We need the upper longitudinal member of a firefighting robot's hull frame, one on each side, 60 a year. Measure y rearward and z from the floor.

It lies against the inside of the 3 mm side wall, between the front panel's gasket at y = -681.5 and the rear wall at y = 742. Posts meet it from below at z = 543.5. The hull cover's gasket lies on top at z = 573.5.

The cover comes down on M6 screws in one row, every 100 mm from y = -668 to 632, and at 727. Each pulls 5 kN. They go into closed rivet nuts: hole 9, head 13 across, 22 deep. A sealing tape runs from 7 to 12 mm inboard of the screw row. The front panel's tape turns its upper corner on the rail's front end, as far inboard, and from z = 546.5 to 551.5.

A lifting bracket on the wall at y = -620 adds 2.1 kN upward, 139 mm outboard of the screw row. The nearest post is centred at y = -666.5. The hull is hot and damp.

Posts and gasket leave exactly 30 mm of height, and the piece must take blind nuts from above and resist twist. A closed square tube does both: 30 x 30 x 3 in stainless 304, sawn to 1423.5 mm and welded in.

The nuts set the size. They reach 22 mm down, and the far wall begins at 27, so 5 mm stays free. A 25 mm tube of the same wall would leave none. With the screws on the centreline there are 15 mm beside them, enough for the nut's head and then the tape, which ends at 12, just past the start of the tube's rounding.

The lifting load twists the rail with 2.1 kN × 139 mm = 292 N m. Over 2 × 27² × 3 mm³ that is 67 MPa of shear. Bending to the nearest post adds 37 MPa. Together they come to about 120 MPa, against a yield near 210.

Fifteen 9 mm holes go through the top wall only, so the other three walls stay whole.

Left open, the front end would fail the front panel's seal: the 5 x 5 mm corner of its tape lies over the 24 mm bore, and would have nothing to press on. So a stainless plate of 24 x 24 x 3 mm is welded tight into that end and ground flush at y = -681.5. It stays 6 mm clear of the first nut's hole.

The part in OpenSCAD (millimetres):

```openscad
// Top rail. y is measured as in the brief; x = 0 and z = 0 lie on the tube's middle, 558.5 above the floor.

$fn = 96;

HULL_FRONT = -686;
HULL_REAR = 745;
HULL_SKIN = 3;
GASKET_T = 1.5;
FRONT_IN = HULL_FRONT + HULL_SKIN;
REAR_IN = HULL_REAR - HULL_SKIN;
COVER_SCREW_YS = [each [-668:100:699], 727];
TUBE = 30;
TUBE_WALL = 3;
TUBE_R = 4;
END_PLATE_T = 3;
FRAME_FRONT = FRONT_IN + GASKET_T;
RIVET_NUT_D = 9;
eps = 0.01;

module rounded_bar(w, r, front, rear) {
    translate([0, rear, 0])
        rotate([90, 0, 0])
            linear_extrude(rear - front)
                offset(r)
                    square(w - 2 * r, center = true);
}

// Flat-ended holes going down from z.
module down(d, points, z, depth) {
    for (at = points)
        translate([at[0], at[1], z - depth])
            cylinder(d = d, h = depth + eps);
}

module top_rail() {
    difference() {
        rounded_bar(TUBE, TUBE_R, FRAME_FRONT, REAR_IN);
        // the bore stops at the end plate, welded in flush: the front panel's tape presses on it
        rounded_bar(TUBE - 2 * TUBE_WALL, TUBE_R - TUBE_WALL, FRAME_FRONT + END_PLATE_T, REAR_IN + eps);
        down(RIVET_NUT_D, [for (y = COVER_SCREW_YS) [0, y]], TUBE / 2, TUBE / 2);
    }
}

top_rail();
```
